- Turns a forklift's lift chain through 180° at the top of the moving mast.
- Chain: BL534 leaf chain, 15.875 pitch, plates 15 deep. Its two runs hang 110 apart and pull 8 kN each.
- It turns on a fixed steel pin of 25 diameter, between two lugs 32 apart.
- A bar crosses between the lugs, 65.5 above the pin's axis.
- Chain speed past the part: 58 mm/s, both ways, many times an hour. Nobody greases the pin.
- Indoors, 5 to 40 °C.
- 400 a year.

The pin takes both runs, 16 kN. A pressed composite bush, 25 × 28 × 25 mm, runs without grease at 16,000 / (25 × 25) = 26 MPa and about 10 rpm. The sheave's bore is therefore 28 mm.

The chain's plate edges roll on the groove's floor, so I use 42CrMo4, hardened. Groove and bore are turned in one chucking to run true, and the bore is ground after hardening.

The floor is 94 mm in diameter. With half the chain's depth on top, its middle runs at a radius of 54.5 mm, within 0.5 mm of the hanging runs. The groove is 22 mm wide between 4.5 mm flanges, which rise 10 mm to a diameter of 114 and stay 8.5 mm under the cross bar. The total width of 31 mm leaves 1 mm between the lugs.

The part in build123d (millimetres):

```python
"""Sheave."""

from build123d import *

BUSH_OD = 28
CHAIN_D = 15
SHEAVE_R = 55
SHEAVE_OD = 114
SHEAVE_W = 31
SHEAVE_GROOVE = 22


def outline(points, mode=Mode.ADD):
    """A polygon in the open sketch, whichever way round its points run."""
    area = sum(a[0] * b[1] - b[0] * a[1] for a, b in zip(points, [*points[1:], points[0]]))
    Polygon(*(points if area > 0 else points[::-1]), align=None, mode=mode)


def turned(profile):
    """A solid of revolution about z from (diameter, z) points."""
    with BuildPart() as part:
        with BuildSketch(Plane.XZ):
            outline([(d / 2, z) for d, z in profile])
        revolve(axis=Axis.Z)
    return part.part


half, tread = SHEAVE_W / 2, 2 * SHEAVE_R - CHAIN_D - 1
side = [(BUSH_OD, half - 1), (BUSH_OD + 2, half), (SHEAVE_OD - 2, half), (SHEAVE_OD, half - 1), (SHEAVE_OD, SHEAVE_GROOVE / 2), (tread, SHEAVE_GROOVE / 2)]

result = turned(side + [(d, -z) for d, z in side[::-1]])
```
